Under a low works cart, control and battery cables cross from side to side below the frame beams. They need a support that keeps them off the floor and out of the way of moving wheels.

- It hangs from the flat underside of a steel beam, 100 mm wide, at 275 mm above the floor. The cables run across the beam.
- It carries up to two cables of 10 to 12 mm, side by side at 45 mm pitch, 100 mm below the beam.
- Each cable arrives with its plug on, up to 25 mm across. A slit rubber grommet goes round it afterwards; this fits a 28 mm hole and has a 32 mm flange.
- The cart's skirt ends 130 mm above the floor; stay above that.
- Load: the cables' weight and a pull by hand.
- 360 a year, in dust and splashes.

Two 28 mm holes are all that this part has to offer, so it is a plate of 6 mm S235, laser-cut and welded by its top edge under the beam. The holes take the grommets directly and pass a 25 mm plug before the grommet goes in, so no lead has to be made up on the cart.

At 45 mm pitch the grommets' flanges stand 13 mm apart. I leave 11 mm of steel beside and below each hole, which gives a plate 95 wide and 125 tall. Its lower edge is then 150 mm above the floor, 20 mm inside the skirt. The lower corners are rounded to 15 mm, because hands and cables pass them during fitting.

CAD program (build123d, mm):

```python
"""Cable hanger. Hangs under a beam, and carries two cables in grommets.

The origin lies midway between the two holes, 175 mm above the floor and 100 below the beam; y points up, and z along the cables.
"""

from build123d import *

DECK_Z = 535
DECK_T = 10
UNDER = DECK_Z - DECK_T
BEAM_H = 250
BEAM_Z = UNDER - BEAM_H
DUCT_D, DUCT_WALL = 32, 2  # the bore passes each lead with its plug on
CABLE_Z, CABLE_HANGER = 175, (95, 125, 6)
LARGE_GLANDS = (120, 165, 88)


def outline(points, plane=Plane.XY):
    """A polygon. A third number at a corner chamfers it, or rounds it if negative."""
    with BuildSketch() as sketch:
        Polygon(*[p[:2] for p in points], align=None)
        for x, y, size in (p for p in points if len(p) > 2):
            corner = sketch.vertices().sort_by_distance((x, y, 0))[0]
            chamfer(corner, size) if size > 0 else fillet(corner, -size)
    face = sketch.face()
    return plane * (face if face.normal_at().Z > 0 else -face)


def both_sides(points):
    """An outline that is the same on either side of x = 0."""
    return [*points, *((-p[0], *p[1:]) for p in reversed(points))]


HANGER_EYE = (LARGE_GLANDS[1] - LARGE_GLANDS[0]) / 2

width, height, thickness = CABLE_HANGER
with BuildPart() as hanger:
    extrude(outline(both_sides([(width / 2, BEAM_Z - CABLE_Z), (width / 2, BEAM_Z - CABLE_Z - height, -15)])), thickness)
    with GridLocations(2 * HANGER_EYE, 0, 2, 1):
        Hole(DUCT_D / 2 - DUCT_WALL)

result = hanger.part
```
